- Finger grip on top of a sprung clamp arm. The user lifts the arm with it, turns it aside and lowers it again, many times a day.
- The arm's top is flat and 13 wide. An M5 stud stands 6 mm out of it.
- The stud is screwed through the arm and must not work loose as the arm is turned; this part should prevent that.
- Pull: up to 14 N, often with wet gloves.
- Wiped with 70% ethanol.
- The raised clamp must stay under a shelf; 40 mm is free above the arm.
- Quantity: 400 a year.

Wet gloves slip on a plain cylinder, so the knob has a waist: 12.5 across at both rims and 7.6 in the middle. Fingers pull against the upper rim instead of relying on friction. At 14.5 high it gives two fingertips room and stays well within the 40 mm. The 12.5 diameter stays inside the arm's width.

It is turned from 6061-T6 bar and hard anodised, which suits ethanol and handling. The rims are 2.5 high with edges broken by 0.4.

A blind M5 thread, 7.5 deep, takes the 6 mm of stud without bottoming. The flat underside can then be tightened against the arm, and the knob acts as lock nut for the stud. It goes on with thread lock, because the user also turns the arm by the knob and could otherwise unscrew it. At the waist 1.3 mm of wall is left round the thread, which sees about 14 N / 26 mm² = 0.5 MPa.

The model, in OpenSCAD:

```openscad
// Knob.

$fn = 96;

BREAK = 0.4;  // broken outer edges of the rims
KNOB_D = 12.5;
KNOB_H = 14.5;
KNOB_WAIST = 7.6;
KNOB_RIM = 2.5;
STUD_D = 5;
KNOB_TAP = 7.5;

eps = 0.01;
r = KNOB_D / 2;

// hollow of the waist: an arc from rim to rim
half_chord = KNOB_H / 2 - KNOB_RIM;
sagitta = r - KNOB_WAIST / 2;
waist_r = (half_chord ^ 2 + sagitta ^ 2) / (2 * sagitta);
waist_angle = asin(half_chord / waist_r);
steps = 48;

module profile() {
    polygon(concat(
        [[0, 0], [r - BREAK, 0], [r, BREAK]],
        [for (i = [0:steps])
            let (a = waist_angle * (2 * i / steps - 1))
            [KNOB_WAIST / 2 + waist_r * (1 - cos(a)), KNOB_H / 2 + waist_r * sin(a)]],
        [[r, KNOB_H - BREAK], [r - BREAK, KNOB_H], [0, KNOB_H]]
    ));
}

module knob() {
    difference() {
        rotate_extrude() profile();
        translate([0, 0, -eps]) cylinder(d = STUD_D, h = KNOB_TAP + eps);
    }
}

knob();
```
